A toy ant for cats carries two antennae, and one design must serve both sides: 400,000 a year.

Take the middle of the mounting hole's outer mouth as datum. The hole is 1.1 mm square and runs through 1.15 mm of ABS, with a flared seat 1.7 mm across outside and one 2.5 mm across inside. Its axis leans 17° forward and 50° outward from upright; the opposite hole is its mirror image. The antenna should stand more upright than the hole, and may rise 9 mm above the datum.

The inside of the head is open to the bench until the two body halves are joined. After that nobody can reach it.

A cat will chew and tug at it. It must hold 30 N, bend without breaking, have no sharp end and not turn in its hole.

A stiff plastic stalk this thin would snap or prick, so the antenna is injection moulded in dark grey TPU of 95 Shore A.

The stalk is 1 mm thick. At about 45 MPa it tears at 0.785 × 45 = 35 N, just above the 30 N asked. The shank is 1 mm square, good for about 45 N, so the stalk is the weaker section; the staked joint still needs a pull test. The square also stops it turning.

A 1.5 mm bulb sits in the outer seat. Inside, a head 2.3 mm across and 0.6 mm high holds the shank; it is formed by heat-staking a plain stud while the shell is still open.

The stalk leans 37° from the shank, over one of its corners. Turned a quarter, the same moulding fits the mirrored hole, so one mould serves both sides. It ends 8.2 mm out in a 2.6 mm ball, which leaves no sharp tip.

The part in CadQuery (millimetres):

```python
"""Antenna. The antenna as staked, or as moulded, with a plain stud of the head's volume.

The origin is the middle of the hole's outer mouth; z points outward along the hole's axis, not upright.
"""

import cadquery as cq

LEAD_IN = 0.3
ANTENNA_KINK, ANTENNA_TURN = 37, 45  # the stalk leans over a corner of the shank, so that one moulding serves both sides
ANTENNA_LENGTH, STALK_D, BALL_D, BULB_D = 8.2, 1, 2.6, 1.5
SHANK_W = 1
SHANK_LENGTH = 1.15
STUD_L, STAKE_D, STAKE_H, STAKE_EDGE = 2.5, 2.3, 0.6, 0.3  # the stud as moulded, and the head that it makes
staked = True

stalk = (
    cq.Workplane("XY")
    .circle(STALK_D / 2)
    .extrude(ANTENNA_LENGTH)
    .union(cq.Workplane("XY").sphere(BALL_D / 2).translate((0, 0, ANTENNA_LENGTH)))
    .rotate((0, 0, 0), (0, 1, 0), ANTENNA_KINK)
)
below = cq.Workplane("XY").rect(2 * BULB_D, 2 * BULB_D).extrude(-BULB_D)
shank = (
    cq.Workplane("XY")
    .rect(SHANK_W, SHANK_W)
    .extrude(-(SHANK_LENGTH + (0 if staked else STUD_L)))
    .rotate((0, 0, 0), (0, 0, 1), ANTENNA_TURN)
)

antenna = cq.Workplane("XY").sphere(BULB_D / 2).union(stalk).cut(below).union(shank)
if staked:
    stake = cq.Workplane("XY", origin=(0, 0, -SHANK_LENGTH)).circle(STAKE_D / 2).extrude(-STAKE_H)
    antenna = antenna.union(stake).faces("<Z").edges().fillet(STAKE_EDGE)
else:
    antenna = antenna.faces("<Z").edges().chamfer(LEAD_IN)

result = antenna
```
